The open cab of a toy crane needs a roof that slopes down to the front. It hangs under a 10 mm wide sloping strip by one M4 screw, which is the datum; all lengths run along the slope. The strip bends to level 15.5 mm behind the screw, and the plate must end before that. The cab's two side walls have their inner faces 32 mm apart. From 0.7 mm in front of the screw onwards, the roof's underside lies lower than the walls' top edges. The roof should cover the walls at the back, stay straight on its single screw and bear a child's push of 5 N. The set is made 20,000 times a year.

At the back the roof lies over the side walls, and at the front it dips between them. So it tapers, from 47 mm to 17.5 mm over a length of 30 mm. Where its underside comes level with the walls' tops it is 31.6 mm wide, 0.2 mm clear of each wall. The same closeness keeps the plate from turning on its one screw.

The rear edge lies 15 mm behind the screw, short of the strip's bend.

Flat DC01 of 0.8 mm, pierced and blanked, is stiff enough for a push by hand. The corners are rounded to 2 mm, as the roof is what a child grabs first. It has seven 4.3 mm holes on a 10 mm grid, in rows of three, three and one; the screw uses the middle one of the second row.

The part in FreeCAD (millimetres):

```python
"""Roof plate. The origin is on the underside, at the middle hole of the rear row, 10 mm behind the screw; +Y points down the slope to the front."""

import FreeCAD as App
import Part
from FreeCAD import Vector

PITCH = 10
EDGE = PITCH / 2  # last hole to the end of a strip or plate
HOLE = 4.3  # passes M4 screws and 4 mm shafts
PLATE = 0.8
CORNER_R = 2
ROOF_BACK = 47
ROOF_FRONT = 17.5
ROOF_LENGTH = 30


def row(count):
    """Places of count holes on the grid, about their middle."""
    return [(k - (count - 1) / 2) * PITCH for k in range(count)]


ROOF_OUTLINE = [(-ROOF_BACK / 2, -EDGE), (ROOF_BACK / 2, -EDGE), (ROOF_FRONT / 2, ROOF_LENGTH - EDGE), (-ROOF_FRONT / 2, ROOF_LENGTH - EDGE)]
ROOF_HOLES = [(x, y) for y in (0, PITCH) for x in row(3)] + [(0, 2 * PITCH)]
outline = ROOF_OUTLINE
holes = ROOF_HOLES

points = [Vector(x, y, 0) for x, y in outline]
plate = Part.Face(Part.makePolygon(points + points[:1])).extrude(Vector(0, 0, PLATE))
corners = [e for e in plate.Edges if e.BoundBox.ZLength > PLATE / 2]
plate = plate.makeFillet(CORNER_R, corners)
plate = plate.cut([Part.makeCylinder(HOLE / 2, PLATE + 2, Vector(x, y, -1)) for x, y in holes])

result = plate
Part.show(result)
```
